A floor robot's wheel and its last gear share one shaft, which turns in two sintered bushes of 5 mm bore. From the closed wall behind the inner bush, the bushes lie at 0 to 5 mm and 16.6 to 21.6; the nylon gear, bored 4.87, at 10.4 to 16.3; and the wheel's boss, bored 4.45 and closed at its outer end, at 29.8 to 36.3, with the tyre's middle at 30. The outer bush is slid on over the wheel's end once the gear is in place; the shaft must pass 0.4 N m from gear to wheel and carry the whole robot, 21 N, on one tyre. We need 200,000 a year.

The bushes decide the main diameter: 4.95 mm, for 0.05 of clearance. Strength doesn't. The tyre's load acts 8.4 mm outside the outer bush, so 21 x 8.4 = 176 N mm bend the shaft there with 15 MPa, and 0.4 N m twist the thinnest section with 22. Soft heading steel is enough, zinc-plated.

Both gear and wheel need a knurl to hold the torque, and a knurl stands proud of its shaft. Under the gear that does no harm, because the gear lies between the bushes. The wheel's knurl has to pass through the outer bush, so the last 6.5 mm are stepped down to 4.5 mm, where the crests stay below 5. A 0.5 mm cone leads into the step.

The shaft is 36 mm long, which leaves 0.3 to the closed wall. Both ends are chamfered by 0.5. One blow forms the step and chamfers from wire, and the knurls are rolled, so nothing has to be turned.

The part in build123d (millimetres):

```python
"""Axle. Knurled under the gear, which lies between the bushes, and on the thinner seat of the wheel; both knurls are drawn plain.
z runs toward the wheel from the shaft's inner end, which lies 0.3 from the closed wall."""

from build123d import *

AXLE_D = 4.95
AXLE_L = 36
HUB_GRIP = 6.5
KNURLED_D, SEAT_CONE = 4.5, 0.5  # the wheel's seat, 4.75 over the knurl's crests to pass through the outer bush, and the length of the cone before it


def turned(points, mode=Mode.ADD, rounds=None, arc=360, middle=180):
    """Revolves (r, z) points about z. rounds: {index of a point: radius}."""
    with BuildSketch(Plane.XZ.rotated((0, 0, middle - arc / 2))) as section:
        outline(points, rounds)
    add(revolve(section.sketch, Axis.Z, arc, mode=Mode.PRIVATE), mode=mode)


def outline(points, rounds=None, mode=Mode.ADD):
    """A polygon in the open sketch, with some of its corners rounded."""
    face = Face(Wire.make_polygon(points))
    for index, radius in (rounds or {}).items():
        face = face.fillet_2d(radius, [face.vertices().sort_by_distance((*points[index], 0))[0]])
    add(face if face.normal_at().Z > 0 else -face, mode=mode)


r, seat_r, seat_z = AXLE_D / 2, KNURLED_D / 2, AXLE_L - HUB_GRIP
with BuildPart() as axle:
    turned([(0, 0), (r - 0.5, 0), (r, 0.5), (r, seat_z - SEAT_CONE), (seat_r, seat_z), (seat_r, AXLE_L - 0.5), (seat_r - 0.5, AXLE_L), (0, AXLE_L)])

result = axle.part
```
